- Keeps the inner rings of two ball bearings apart on a turning shaft.
- Shaft: 12 mm, ground, a light press in the bearings.
- Bearings: 12 × 32 × 10; the inner rings' faces reach out to 18.4.
- The outer rings are held apart by a second sleeve, 30 ±0.02 long, and clamped too. If the two lengths differ, the balls are pressed sideways. A difference of 0.05 is harmless.
- An M4 end screw clamps the inner rings through this part with about 3 kN.
- It slides on by hand, between the bearings.
- 500 a year.

Length is the size that matters most here. The outer sleeve may stray 0.02 mm either way, so this one is faced to the same 30 ±0.02. At worst they differ by 0.04, inside the 0.05 allowed, and a micrometer checks it without pairing the sleeves.

The outside is 17.5 mm, below the inner ring's 18.4, so the sleeve can't rub on the seal or the outer ring. The bore is 12.1 mm: it slides over the ground seat and doesn't need to locate, since the bearings do. It needs limits of its own, +0.1/0: the general tolerance, ISO 2768-m, allows ±0.2, and a bore of 11.9 wouldn't go on.

Outer edges have a 0.3 mm chamfer, so no burr lifts the end faces. The bore's edges are drawn sharp, and a burr there would catch on the ground seat: they must be broken by 0.2 mm. The inner ring's rounded corner takes up to 1 mm off the inside, so the sleeve bears from 14 to 16.9 mm. That face carries 3000 N on 70 mm², or 43 MPa, which is little for steel, and the sleeve shortens by about 0.003 mm.

Free-cutting steel suits a plain turned tube with two good faces. It is blackened against rust.

The model, in OpenSCAD:

```openscad
// Inner spacer.

$fn = 96;

SPACER_L = 30;
INNER_SPACER = [12.1, 17.5];  // bore, outside
SPACER_EDGE = 0.3;
eps = 0.01;

module plain_hole(d, depth) {
    translate([0, 0, -depth - eps])
        cylinder(d = d, h = depth + 2 * eps);
}

module chamfered_cylinder(r, h, edge) {
    rotate_extrude()
        polygon([
            [0, 0],
            [r - edge, 0],
            [r, edge],
            [r, h - edge],
            [r - edge, h],
            [0, h]
        ]);
}

module spacer(bore, outside, length = SPACER_L) {
    difference() {
        chamfered_cylinder(outside / 2, length, SPACER_EDGE);
        translate([0, 0, length])
            plain_hole(bore, length);
    }
}

spacer(INNER_SPACER[0], INNER_SPACER[1]);
```
